Each of a toy's two antennae ends in a glowing orange ball made of two halves. Design the half; we need 400,000 a year, and all four in a toy should be the same piece.

Measure from the ball's centre along the stalk, outward positive, in mm. The stalk is 9 across and ends at −11.4. Its last 1.4 mm is a head 11.4 across. Below the head, from −16.7, two opposite keys 1.6 wide make it 10.2 across. A 3 mm lamp stands out of the tip to about −8. The halves part on a plane through the stalk's axis, square to the keys.

The look calls for a ball of 27 to 33 mm. A child will pull and twist it: 70 N in any direction, and it must neither come off nor turn.

Along the stalk the ball should hold by shape. A pull across the seam is left to the cement: 70 N on roughly 130 mm² is 0.5 MPa if it is even, to be tested. Each half therefore has a seat that wraps the stalk's 11.4 mm head. Behind it the neck narrows to 9.2 mm, which leaves roughly 25 mm² of shoulder round the stalk: under 3 MPa at 70 N. A 1.8 mm keyway takes the stalk's key and stops turning, and a 13 mm collar stiffens the mouth.

Translucent orange ABS spreads the lamp's light and cements well. The ball is 30 mm across with a 1.5 mm wall, open inside round the lamp.

Each half carries a 1.94 mm peg on one side and a 2 mm socket on the other, so two of the same piece close when one is turned half round. Everything opens toward the seam, so the injection mould needs no slide. Peg and socket stand 9.5 mm from the ball's centre, which leaves over 1 mm of mould steel round both at the seam. At 11.8 mm the peg's 2.6 mm post would stand only 0.27 mm from the lip over the stalk's head and 0.4 mm from the ball's wall, and steel that thin and up to 4 mm deep would not last. The socket is 8.5 mm deep, to within 1.5 mm of the ball's outside: at 5.5 mm it would leave a solid plug 4 mm thick behind it, which would mark the ball as it shrinks.

CAD program (CadQuery, mm):

```python
"""Ball half.

The origin is the ball's centre, and z runs outward along the stalk.
STALK_END, STALK_HEAD[1], BALL_AT and COLLAR_AT count from the toy's centre line instead, 105 mm further in.
"""

import math
import cadquery as cq

RIB = 1.1
DRAFT = 0.6
PLAY = 0.2
GLUE = 0.06
CHAMFER = 0.3  # lead-in of the socket, and bevel between neck and seat
KEY_W = 1.6  # width of the stalk's keys
STALK_D = 9
STALK_END = 93.6
STALK_HEAD = (11.4, 92.2)
STALK_KEY = 0.6
BALL_AT, BALL_D, BALL_WALL, COLLAR_D, COLLAR_AT = 105, 30, 1.5, 13, 88.3
BALL_PEG_R, BALL_PEG_D, BALL_BOSS_D = 9.5, 2, 3.9  # far enough in to leave over 1 of mould steel beside the lip


def polar(radius, degrees):
    return radius * math.cos(math.radians(degrees)), radius * math.sin(math.radians(degrees))


def turned(points):
    """The solid of revolution of a section given as (radius, z) points."""
    return cq.Workplane("XZ").polyline(points).close().revolve(360, (0, 0, 0), (0, 1, 0))


r, neck, head = BALL_D / 2, (STALK_D + PLAY) / 2, (STALK_HEAD[0] + PLAY) / 2
seat, top = STALK_HEAD[1] - 0.1 - BALL_AT, STALK_END + 0.1 - BALL_AT
(x, z), lip = polar(BALL_PEG_R, -45), top + RIB + 0.2

collar = (
    cq.Workplane("XY", origin=(0, 0, COLLAR_AT - BALL_AT))
    .circle(COLLAR_D / 2)
    .extrude(3.6)
    .edges("%CIRCLE")
    .fillet(1.3)
)
# closes over the stalk's head
cover = turned([(0, seat), (head, seat), (math.sqrt((r - BALL_WALL / 2) ** 2 - lip**2), lip + 0.1), (0, lip)])
stalk = turned(
    [
        (0, -r - 3),
        (neck, -r - 3),
        (neck, seat - CHAMFER),
        (neck + CHAMFER, seat),
        (head, seat + 0.05),
        (head, top - 0.05),
        (neck, top),
        (neck, 0),
        (0, 0),
    ]
)
rear = cq.Workplane("XZ").rect(4 * r, 4 * r).extrude(2 * r)

half = (
    cq.Workplane("XY")
    .sphere(r)
    .union(collar)
    .cut(cq.Workplane("XY").sphere(r - BALL_WALL))
    .union(cover)
    .cut(stalk)
    .intersect(rear)
)

for at, d in ((-x, BALL_BOSS_D), (x, BALL_PEG_D + 0.6)):
    boss = cq.Workplane("XZ", origin=(at, 0, z)).circle(d / 2).extrude(r, taper=-DRAFT)
    half = half.union(boss.intersect(cq.Workplane("XY").sphere(r - BALL_WALL / 2)))

peg = cq.Workplane("XZ", origin=(x, 0, z)).circle((BALL_PEG_D - GLUE) / 2).extrude(-3)
keyway = (
    cq.Workplane("XZ", origin=(0, 0, seat + CHAMFER - r / 4))
    .rect(KEY_W + PLAY, r / 2)
    .extrude(neck + STALK_KEY)
)

result = (
    half.union(peg)
    .cut(keyway)
    .copyWorkplane(cq.Workplane("ZX", origin=(-x, 0, z)))
    .cskHole(BALL_PEG_D, BALL_PEG_D + 2 * CHAMFER, 90, depth=8.5)  # socket
)
```
